On a pump shaft, the ball bearing's inner ring needs a shoulder on its pump side, and a lip seal needs something to run on. One piece does both. Measure from the bearing's rear face.

The shaft is 24.99 mm here. Two half rings of 2 mm wire lie in a groove, half sunk, centred 9.4 mm from the datum. They make the only stop on the shaft, and the piece must also keep them from springing out. A locknut clamps the stack, and thrust adds up to 1.4 kN.

The seal is a standard 35 mm one, with its lip 7.4 mm from the datum. At assembly it comes over the piece from the bearing side. Speed is 1,150 rpm, in grease, with product splashes possible behind the seal. Make 600 a year.

A lip rubbing at π x 0.035 x 1,150 / 60 = 2.1 m/s wears a groove in soft metal, and splashes rule out plain steel. I use 420 stainless, turned, hardened and ground.

The collar is 35 mm outside, 25.05 mm in bore and 12.4 mm long. One end bears on the bearing ring. From 8.4 mm on, the bore opens to 27.2 mm, and the step there bears on the wire. The wire stands 27 mm across, so the recess surrounds it with 0.1 mm to spare and the half rings can't leave their groove. The wall round them is 3.9 mm.

The bearing end tapers from 32 to 35 mm over 3.5 mm, which spreads the seal's lip as it slides on. The full diameter begins there, so the lip runs 3.9 mm past the cone.

CAD program (OpenSCAD, mm):

```openscad
// Inner collar.

$fn = 96;

edge = 0.5;
bearing_bore = 25;
seal_bore = 35;
cone_d = 32;  // lead-in for the seal's lip, to DIN 3760
cone_l = 3.5;
inner_collar_l = 12.4;
wire_d = 2;
bore_edge = 0.3;

collar_bore = bearing_bore + 0.05;
collar_recess = bearing_bore + wire_d + 0.2;

module inner_collar() {
    rotate_extrude()
        polygon([
            [cone_d / 2, 0],
            [seal_bore / 2, cone_l],
            [seal_bore / 2, inner_collar_l - edge],
            [seal_bore / 2 - edge, inner_collar_l],
            [collar_recess / 2, inner_collar_l],
            [collar_recess / 2, inner_collar_l - 2 * wire_d],
            [collar_bore / 2, inner_collar_l - 2 * wire_d],
            [collar_bore / 2, bore_edge],
            [collar_bore / 2 + bore_edge, 0],
        ]);
}

inner_collar();
```
